Please design the piece that keeps a servo motor's end turns off the metal. One shape serves both ends of the stator core: 60,000 a year.

Measure from the core's end face and axis. The core has twelve teeth 5 mm wide, a Ø42 bore, and slots out to Ø68 with 2 mm mouths. Slot liners, 0.5 mm thick, stand out 4 mm beside each tooth. Slot wedges stand out 8.5 mm and start 22.7 mm from the axis. The end turns, of 0.3 mm wire wound under tension, lie between Ø46 and Ø67. They rise 8.2 mm at the inside and 11 mm at the outside.

The housing surrounds them at Ø72.1; keep 3 mm through air. A Ø40.6 rotor must pass through.

At the rear end, a link carrier rests 10.8 mm out on nine spokes, 3 mm wide and 1.2 mm thick, 30° apart in line with the slots and reaching Ø70.6. Insulation is class F, 155 °C, and gets varnished.

The outer turns are only 2.6 mm from the housing, and 3 mm is asked. A wall 12 mm high therefore stands between them. The way over its top is about 1.3 + 1.0 + 0.8 = 3.1 mm.

It is moulded in PPS-GF40, which stays stiff at 155 °C and fills a wall of about 1 mm. The mould parts at the core face, and every feature draws along the axis.

- **Saddles:** one on each tooth, 5.5 mm high, carries the wire 1.5 mm above the liners' ends, over corners rounded to 1.4 mm. Hollows from the core side leave 1.3 to 1.5 mm at the sides and top, so the saddles don't sink.
- **Lips:** 9 mm high, and 1 mm thick where they pass inside the wedges. They stand above the 8.2 mm inner turns and keep them out of the bore.
- **Notches:** twelve, 3.2 mm wide and 1.2 mm deep, in line with the slots. The nine spokes fit whichever way the piece is turned.

The part in build123d (millimetres):

```python
"""End insulator. Twelve tooth caps on one ring: a saddle under each coil and a lip that keeps it from the bore and the wedges"""

from math import radians, tan
from build123d import *

BOND = 0.05
TEETH, STATOR_D, BORE_D, TOOTH_W, SLOT_IN, SLOT_OUT, SLOT_MOUTH = 12, 74, 42, 5, 22, 34, 2
LINER_T = 0.5
LINER_R = 0.2
LINER_LIP = 2.3
LINER_OUT = 4
CAP_T, CAP_D, CAP_WALL, CAP_H, CAP_LIP_H, SADDLE_H = 2, 71, 1.2, 12, 9, 1.5
CARRIER_T = 1.2
SPOKE_W = 3
TOOTH_STEP = 360 / TEETH


def turned(contour):
    """The solid between a contour and the z axis."""
    with BuildPart() as solid:
        with BuildSketch(Plane.XZ):
            Polygon((0, contour[0][1]), *contour, (0, contour[-1][1]), align=None)
        revolve(axis=Axis.Z)
    return solid.part


def drafted(d, start, end, draft):
    """A round boss or core, d across at start, that narrows toward end."""
    return turned([(d / 2, start), (d / 2 - abs(end - start) * tan(radians(draft)), end)])


def slot_side(inset=0):
    """Corners of half a slot that is centred on +x: under the tooth's tip, then along its flank into the yoke."""
    flank, tip = TOOTH_W / 2 + inset, SLOT_IN + inset
    corners = [(tip, TOOTH_W / 2 + LINER_LIP), (tip, flank), (STATOR_D / 2, flank)]
    return [tuple(Vector(p).rotate(Axis.Z, -TOOTH_STEP / 2))[:2] for p in corners]


def slot(inset=0):
    side = slot_side(inset)
    with BuildSketch() as shape:
        Polygon(*side, *[(x, -y) for x, y in side[::-1]], align=None)
        Circle(SLOT_OUT - inset, mode=Mode.INTERSECT)
        fillet([v for v in shape.vertices() if abs(v.Y) > SLOT_MOUTH], LINER_R + LINER_T - inset)
    return shape.sketch


def lamination(bore, outside):
    with BuildSketch() as sheet:
        Circle(outside / 2)
        Circle(bore / 2, mode=Mode.SUBTRACT)
        with PolarLocations(0, TEETH):
            add(slot(), mode=Mode.SUBTRACT)
        with PolarLocations(SLOT_IN, TEETH):
            Rectangle(6, SLOT_MOUTH, mode=Mode.SUBTRACT)
    return sheet.sketch


def saddle_cores():
    """The hollows under the end insulator's saddles."""
    with BuildPart() as cores:
        with BuildSketch():
            with PolarLocations((SLOT_IN + SLOT_OUT) / 2, TEETH, TOOTH_STEP / 2):
                RectangleRounded(SLOT_OUT - SLOT_IN - 1, TOOTH_W - 2.6, 0.6)
        extrude(amount=LINER_OUT, taper=1.5)
    return cores.part


with BuildPart() as tooth:
    with BuildSketch(Plane.YZ.offset(SLOT_IN - 0.5)) as saddle:
        with Locations((0, CAP_T)):
            Trapezoid(TOOTH_W, LINER_OUT + SADDLE_H - CAP_T, 89, align=(Align.CENTER, Align.MIN))
        fillet(saddle.vertices().group_by(Axis.Y)[-1], SADDLE_H - 0.1)
    extrude(amount=CAP_D / 2 - SLOT_IN)
    with BuildSketch(Plane.XY.offset(CAP_T)):
        with Locations((BORE_D / 2 - BOND, 0)):
            Rectangle(1, 8.5, align=(Align.MIN, Align.CENTER))
            Rectangle(1 + 2 * LINER_T, TOOTH_W - 1, align=(Align.MIN, Align.CENTER))
    extrude(amount=CAP_LIP_H - CAP_T, taper=0.6)
with BuildPart() as cap:
    add(drafted(CAP_D, 0, CAP_H, 1))
    add(drafted(CAP_D - 2 * CAP_WALL, CAP_H, 0, 1), mode=Mode.SUBTRACT)
    extrude(lamination(BORE_D - 0.2, CAP_D - CAP_WALL), CAP_T)
    with PolarLocations(0, TEETH, TOOTH_STEP / 2):
        add(tooth.part)
    add(saddle_cores(), mode=Mode.SUBTRACT)
    with Locations((0, 0, CAP_H)), PolarLocations(CAP_D / 2, TEETH):  # notches for the carrier's spokes
        Box(4 * CAP_WALL, SPOKE_W + 0.2, 2 * CARRIER_T, mode=Mode.SUBTRACT)

result = cap.part
```
